Where an artificial thumb leaves the palm, a flexible cover must keep dirt and fingers out of its joints. The thumb swings 68 degrees about an axis parallel to the forearm. It also bends 60 degrees about a second axis, 17 mm out from the first. The palm's opening is 33 mm wide and runs from 17 mm below the second axis to 25 mm above it, with a smooth painted surface round it. The thumb's rigid root begins 18 mm beyond the second axis and is 18.6 mm wide and 20.6 mm deep, with a small ridge at its back. Between palm and root the cover also encloses the thumb's motor in its guard, 12.6 mm wide. The guard stands out 17.6 mm from the second axis to the thumb's back, and runs along the thumb from 11 mm short of that axis to the root. Detents hold the swing with 0.45 Nm, so the cover may pull back with no more than about 0.15 Nm. It must come off for repair at the thumb's end. The yearly need is 150.

Two movements meet in a short space, so a plain sleeve would stretch hard on one side and bunch up on the other. I use a bellows of soft EPDM, 30 Shore A, with a wall of 0.9 mm. Its deepest folds are 5 mm at the flanks, deeper in the web and shallower under the thumb. The pull is estimated at 0.1 Nm, to be tested against the detent.

At the palm a flange 1.25 mm thick reaches 2.5 mm past the opening all round and is bonded to the surface. At the thumb the neck is about 17 mm wide inside and is stretched over the 18.6 mm root. It reaches over the ridge, which holds it without glue, and can be peeled off.

The piece is pressed between two mould halves round a core. The rubber is soft enough to be stripped off that core over its folds.

CAD program (CadQuery, mm):

```python
"""Thumb gaiter. A bellows of 30 Shore A, whose folds open as the thumb swings: it pulls back with about 0.1 N m.

Origin on the wrist's axis; X to the thumb's side of the hand, Y out of the palm, Z to the fingers.
The thumb swings about a line along Z through SWING_AT; its second axis lies 17 mm out from there, at Z 47.
Drawn with the thumb open and opposed to the fingers.
"""

import math
from functools import cache
import cadquery as cq

THUMB_OPEN = 50
THUMB_HEADING = 165
HAND_ROWS = [(25.1, -24, 24, -24, 24, 2), (29.5, -28.8, 27, -24.8, 21.5, 2.4), (36, -31.5, 30.5, -25.5, 16.5, (2.7, 3)),
             (46, -33, 34.5, -26.2, 10.5, (2.8, 4)), (58, -34.5, 36.3, -26.5, 7, (3, 4.5)), (75, -35, 37, -26, 6.5, (3.2, 4.5)),
             (86, -34.5, 37.5, -25, 6, (3.6, 4.5)), (95, -33, 38.3, -23.5, 2.5, 4), (101, -30, 37.3, -19, -4, 4)]
SWING_AT = (12, 8, 47)
GAITER_ROWS = [(-13, 6, 16.6, 19.6, -1, -12, 0), (-1, 5, 19.6, 21.5, -3, -12, 5), (8.8, 3.2, 19, 22.9, -2.3, -7, 13), (17.4, 2.6, 16.6, 23.1, -1, -1, 12.5),
               (27.2, 3.5, 14.6, 19.1, 0, 0, 17.5), (34.5, 7.5, 11.6, 13.2, 0, 0, 36), (36.7, 10.8, 9, 10.1, 0, 0, THUMB_OPEN)]  # the neck is stretched over the thumb
GAITER_FOLDS, FOLD_BIAS = (0, 2, 5, 5, 2, 0), (1.3, 0.37)  # depth of each fold at the flanks; its share in the web and under the thumb
GAITER_WALL, GAITER_FLANGE = 0.9, (2.5, 1.3)
THUMB_WINDOW, THUMB_WINDOW_TURN = [(-19.5, -17.2, 13), (13.8, -17.2, 6), (10.5, 24.3, 11), (-23.3, 25, 4.5)], 20


def polar(radius, angle):
    return radius * math.cos(math.radians(angle)), radius * math.sin(math.radians(angle))


WISHBONE = cq.Location(SWING_AT, (0, 0, 1), THUMB_HEADING)


def outline(corners):
    """A polygon of corners (u, v, radius)."""
    points = [c[:2] for c in corners]
    sketch = cq.Sketch().polygon(points + points[:1])
    for u, v, radius in corners:
        sketch = sketch.vertices(cq.selectors.NearestToPointSelector((u, v, 0))).fillet(radius).reset()
    return sketch


def even(rows, count, steps=None):
    """Rows at even steps, on curves that pass through the given ones and never overshoot them."""
    steps = steps or [math.hypot(b[0] - a[0], max(abs(v - u) for u, v in zip(a[1:5], b[1:5]))) for a, b in zip(rows, rows[1:])]
    rates = [[(v - u) / h for u, v in zip(a, b)] for a, b, h in zip(rows, rows[1:], steps)]
    slopes = [rates[0], *([2 * p * q / (p + q) if p * q > 0 else 0 for p, q in zip(a, b)] for a, b in zip(rates, rates[1:])), rates[-1]]
    out = []
    for i in range(count):
        s, k = i * sum(steps) / (count - 1), 0
        while k < len(steps) - 1 and s > steps[k]:
            s, k = s - steps[k], k + 1
        t, h = s / steps[k], steps[k]
        out.append([(1 + 2 * t) * (1 - t) ** 2 * a + t * (1 - t) ** 2 * h * p + t * t * (3 - 2 * t) * b + t * t * (t - 1) * h * q
                    for a, b, p, q in zip(rows[k], rows[k + 1], slopes[k], slopes[k + 1])])
    return out


def closed_curve(points):
    edge = cq.Edge.makeSpline(points, periodic=True, parameters=list(range(len(points) + 1)))
    return cq.Wire.assembleEdges([edge])


def section(z, x0, x1, y0, y1, back, front, count=24, seam=90):
    """A closed curve at height z; fullness 2 is an ellipse, 4 nearly square."""
    points = []
    for k in range(count):
        c, s = polar(1, seam + 360 * k / count)
        n = front if s > 0 else back
        reach = (abs(c) ** n + abs(s) ** n) ** (-1 / n)
        points.append(cq.Vector((x0 + x1 + (x1 - x0) * reach * c) / 2, (y0 + y1 + (y1 - y0) * reach * s) / 2, z))
    return closed_curve(points)


def skin(rows, grow=0.0, count=14):
    """A smooth solid through rows (z, x0, x1, y0, y1, fullness), grown all round."""
    rows = even([(*r[:5], *(r[5] if isinstance(r[5], tuple) else (r[5], r[5]))) for r in rows], count)
    wires = []
    for k, row in enumerate(rows):
        a, b = rows[max(k - 1, 0)], rows[min(k + 1, count - 1)]
        sides = [row[i] + grow * (-1) ** i * math.hypot(1, (b[i] - a[i]) / (b[0] - a[0])) for i in range(1, 5)]
        wires.append(section(row[0], *sides, *row[5:]))
    return cq.Solid.makeLoft(wires)


def hand_skin(grow=0.0):
    return skin(HAND_ROWS, grow, 20)


@cache
def gaiter_net(steps=8, count=16):
    """Rings of points in the middle of the gaiter's wall."""
    fine, (web, under), net = 8 * steps, FOLD_BIAS, []
    rows = even(GAITER_ROWS, fine * len(GAITER_FOLDS) + 1, [1] * len(GAITER_FOLDS))
    for n, depth in enumerate(GAITER_FOLDS):
        for k in range(0, steps + (n == len(GAITER_FOLDS) - 1), 1 if depth else 2):
            phase = 2 * math.pi * k / steps
            reach, z, wide, high, shift, turn, rise = rows[round(fine * (n + k / steps + 0.03 * math.sin(2 * phase)))]  # round crests and roots, steep flanks
            frame = WISHBONE * cq.Location((shift, -reach, z), (0, 0, 1), turn) * cq.Location((0, 0, 0), (1, 0, 0), 90 - rise)
            ring = []
            for c, s in (polar(1, 180 + 360 * j / count) for j in range(count)):
                dip = depth * (1 - math.cos(phase)) / 2 * (1 + (web - under) / 2 * s + ((web + under) / 2 - 1) * s * s)
                full = (abs(c) ** 2.4 + abs(s) ** 2.4) ** (-1 / 2.4)
                at = frame * cq.Location(((wide - dip) * full * c, (high - dip) * full * s, 0))
                ring.append(cq.Vector(*at.toTuple()[0]))
            net.append(ring)
    return net


def gaiter_skin(grow, past=0.0):
    net, wires = gaiter_net(), []
    for k, ring in enumerate(net):
        end, points = (k == len(net) - 1) - (k == 0), []
        square = (ring[1] - ring[0]).cross(ring[2] - ring[1]).normalized()
        for j, at in enumerate(ring):
            along = square if end else net[k + 1][j] - net[k - 1][j]
            points.append(at + (ring[(j + 1) % len(ring)] - ring[j - 1]).cross(along).normalized() * grow + square * (past * end))
        wires.append(closed_curve(points))
    return cq.Solid.makeLoft(wires)


def thumb_window(grow=0.0):
    corners = [(u + math.copysign(grow, u), z + math.copysign(grow, z), radius + grow) for u, z, radius in THUMB_WINDOW]
    place = WISHBONE * cq.Location((0, 0, 0), (0, 0, 1), -THUMB_WINDOW_TURN) * cq.Location((0, 12, 0), (1, 0, 0), 90)
    return cq.Workplane(cq.Plane(place)).placeSketch(outline(corners))


def gaiter_blank():
    """The gaiter's outside, with the flange that is bonded to the palm."""
    return (
        cq.Workplane(obj=hand_skin(GAITER_FLANGE[1]))
        .intersect(thumb_window(GAITER_FLANGE[0]).extrude(35))
        .union(cq.Workplane(obj=gaiter_skin(GAITER_WALL / 2)))
        .cut(cq.Workplane(obj=hand_skin(0.05)))
    )


result = gaiter_blank().cut(cq.Workplane(obj=gaiter_skin(-GAITER_WALL / 2, 0.1)))
```
